A glass lifter carries removable counterweights at its rear. Crews take them off by hand to lighten the machine for transport.

Datum: the axis of the upper bar, x rearward and z up.

- The plates hang on three horizontal 30 mm bars at (0, 0), (-38, -54) and (227, -321).
- Seven hang on each side, on about 120 mm of free bar before the retaining pins.
- The 14 plates together weigh at least 290 kg, and each at most 25 kg.
- The floor is at z = -543. A track lies below, rounded at 157 mm radius about (-184, -386).
- Nothing may reach beyond x = 500.
- Rain, road salt and rough handling.
- 560 a year.

The limits nearly settle the mass: 290 kg over 14 plates is 20.7 kg each, and one person may carry 25. At 15 mm thick the plate weighs 23 kg. Seven make 105 mm, which leaves room on the bar for zinc build-up and plate tolerance.

The outline reaches rearward, where each kilogram balances most, and its lower edge rises toward the front to pass over the track. A rounded lobe surrounds the low bar. The bar holes are 31 mm, so a galvanised plate still slides on.

A hand slot of 114 x 28 mm lies above the centre of mass and 40 mm behind it, so a carried plate hangs about 16° nose down.

S235 plate is laser cut, which needs no pattern as a casting would. Edges are brushed for bare hands. Hot-dip zinc survives knocks that would chip paint.

CAD program (CadQuery, mm):

```python
"""Large ballast plate, drawn flat: x runs rearward, y is the brief's z, and the upper bar is at (724, 543)."""

import math
import cadquery as cq


class Around(tuple):
    """A round end: the x and y of its centre, and its radius."""


EDGE_BREAK = 0.3  # on cut edges that a hand meets: tumbled on small pieces; on large ones milled, or drawn and brushed at the bench
BALLAST_T = 15
BALLAST_BARS = ((724, 543), (686, 489))
LOW_BAR = (951, 222)
BALLAST_BAR_D = 30
LARGE_PLATE = [(487, 390, 10), (640, 372, 300), (765, 322, 300), Around((*LOW_BAR, 38)), (1143, 284, 12), (1177, 600, 12), (548, 603, 10), (476, 420, 10)]
HAND_HOLE = (114, 28)
LARGE_HAND_HOLE = (907, 562)


def outline(*corners):
    """A closed wire from rounded corners and round ends, given counter-clockwise."""
    centres = [cq.Vector(c[0], c[1]) for c in corners]
    radii = [c[2] if isinstance(c, Around) else 0 for c in corners]
    runs = []
    for k in range(len(corners)):
        a, b, n = centres[k - 1], centres[k], centres[k] - centres[k - 1]
        angle = math.atan2(n.y, n.x) - math.asin((radii[k] - radii[k - 1]) / n.Length)
        way = cq.Vector(math.cos(angle), math.sin(angle))
        out = cq.Vector(way.y, -way.x)
        runs.append([a + out * radii[k - 1], b + out * radii[k], way])
    for k, corner in enumerate(corners):
        before, after = runs[k], runs[(k + 1) % len(runs)]
        if not radii[k]:
            back = corner[2] * math.tan(before[2].getAngle(after[2]) / 2)
            before[1], after[0] = before[1] - before[2] * back, after[0] + after[2] * back
    wire = cq.Workplane("XY").moveTo(runs[0][0].x, runs[0][0].y)
    for run, after in zip(runs, runs[1:] + runs[:1]):
        wire = wire.lineTo(run[1].x, run[1].y).tangentArcPoint((after[0].x, after[0].y), relative=False)
    return wire.close()


plate = (
    outline(*LARGE_PLATE)
    .extrude(BALLAST_T)
    .faces(">Z")
    .workplane(origin=(0, 0, 0))
    .pushPoints([LARGE_HAND_HOLE])
    .slot2D(*HAND_HOLE)
    .cutThruAll()
)

# Breaks the cut edges on both faces, but for the round holes.
plate = plate.faces("|Z").edges().chamfer(EDGE_BREAK)

result = (
    plate.faces(">Z")
    .workplane(origin=(0, 0, 0))
    .pushPoints([*BALLAST_BARS, LOW_BAR])
    .hole(BALLAST_BAR_D + 1)
)
```
